The curved front hood of a mower is 2 mm sheet and needs a stiff edge at each side, by which it stands on the frame and is held. Coordinates: x forward, z above ground.

- The hood's outside follows an arch of radius 780 about (135, −184), then drops along x = 556 to z = 299.
- With its screws out, the hood stands on a shelf at z = 564, x 162 to 192, and on a sill at z = 324 that ends at x = 527.
- M8 × 16 screws come through the 4 mm side plate, with 1.6 mm washers and a 0.5 mm gap. Three are at radius 766, at 5°, 16.5° and 27° from upright; three at x = 542, z = 451, 381, 311.
- Crews lean on this edge with 1,000 N.
- Outdoors; 1,000 a year.

One flat piece can follow the arch, carry the threads and stand on the frame, so the rib is laser-cut from 8 mm S235 and welded inside the hood's edge. Being flat, it serves left and right.

The thickness gives the M8 threads one full diameter. The screws reach 9.9 mm in, so they fill it.

The band is 25 mm wide and starts 2 mm below the hood's outside, under the sheet. Taken as a beam of 338 mm between its two supports, it sees 1,000 × 338 / 4 = 85 N m, or about 105 MPa through a screw hole.

At the top end a pad reaches down to the shelf, and near the foot a heel stands on the sill. The hood therefore rests in place while the screws go in. The six holes are drilled and tapped in a jig.

The part in OpenSCAD (millimetres):

```openscad
// Hood rib, about the centre of the hood's arch: x forward, y up, its thickness along z. A pad at its top end stands on the hood rest, and a heel at its foot on the sill.

$fn = 96;

SHEET = 2;  // thickness of the hood
TOP_Z = 596;
SILL_Z = 324;
NOSE_X = 556;
ARCH_X = 135;
ARCH_R = 780;
ARCH_ANGLE = 32;
ARCH = [ARCH_X, TOP_Z - ARCH_R];
ARCH_END = polar(ARCH_R, 90 - ARCH_ANGLE, ARCH);
BROW_Z = ARCH_END.y - (NOSE_X - ARCH_END.x) * tan(ARCH_ANGLE);
NOSE_Z = 299;
SCREW_RIM = 14;
HOOD_SCREWS = [
    for (a = [5, 16.5, 27]) polar(ARCH_R - SCREW_RIM, 90 - a, ARCH),
    for (z = [451, 381, 311]) [NOSE_X - SCREW_RIM, z]
];
// the hood stands on two rests and on the sills
HOOD_REST = [30, 16, 8];
REST_X = 177;
REST_Z = 564;
RIB_HEEL = [500, 345];
RIB = 8;
RIB_W = 25;

rear = REST_X - HOOD_REST.x / 2;
front = REST_X + HOOD_REST.x / 2;
inside = NOSE_X - RIB_W;

function polar(radius, angle, centre = [0, 0]) =
    centre + radius * [cos(angle), sin(angle)];

function arc(radius, from, to, centre, steps) =
    [for (i = [0:steps]) polar(radius, from + (to - from) * i / steps, centre)];

function reversed(points) = [for (i = [len(points) - 1:-1:0]) points[i]];

// A line at a depth below the hood's outside, from an angle on the arch
// over the rounded brow to the foot of the nose.
function hood_line(depth, start, corner) =
    let (
        end = ARCH_ANGLE - (depth > 10 ? 2 : 0),
        arch_end = polar(ARCH_R - depth, 90 - end, ARCH),
        brow = [NOSE_X - depth, BROW_Z - depth * tan(45 - ARCH_ANGLE / 2)],
        turn = atan2(brow.x - arch_end.x, arch_end.y - brow.y),
        centre = brow - corner * [1, tan(turn / 2)]
    )
    concat(
        arc(ARCH_R - depth, 90 - start, 90 - end, ARCH, 90),
        arc(corner, turn, 0, centre, 24),
        [[brow.x, NOSE_Z]]
    );

// The band from a to b below the hood's outside, from an angle on the arch to the foot of the nose.
module under_hood(a, b, start, corner) {
    polygon(concat(
        hood_line(a, start, corner[0]),
        reversed(hood_line(b, start, corner[1]))
    ));
}

// Round holes in the sketch at hand.
module holes(d, places) {
    for (place = places)
        translate(place) circle(d = d);
}

module pad() {
    translate([rear, REST_Z]) square([front + RIB_W - rear, 10]);
}

module heel() {
    translate([RIB_HEEL.x, SILL_Z]) square([inside - RIB_HEEL.x, RIB_HEEL.y - SILL_Z]);
}

module rib() {
    linear_extrude(RIB)
        translate(-ARCH)
            difference() {
                union() {
                    under_hood(SHEET, SHEET + RIB_W, 2, [4, 4]);
                    pad();
                    heel();
                }
                holes(8, HOOD_SCREWS);
            }
}

rib();
```
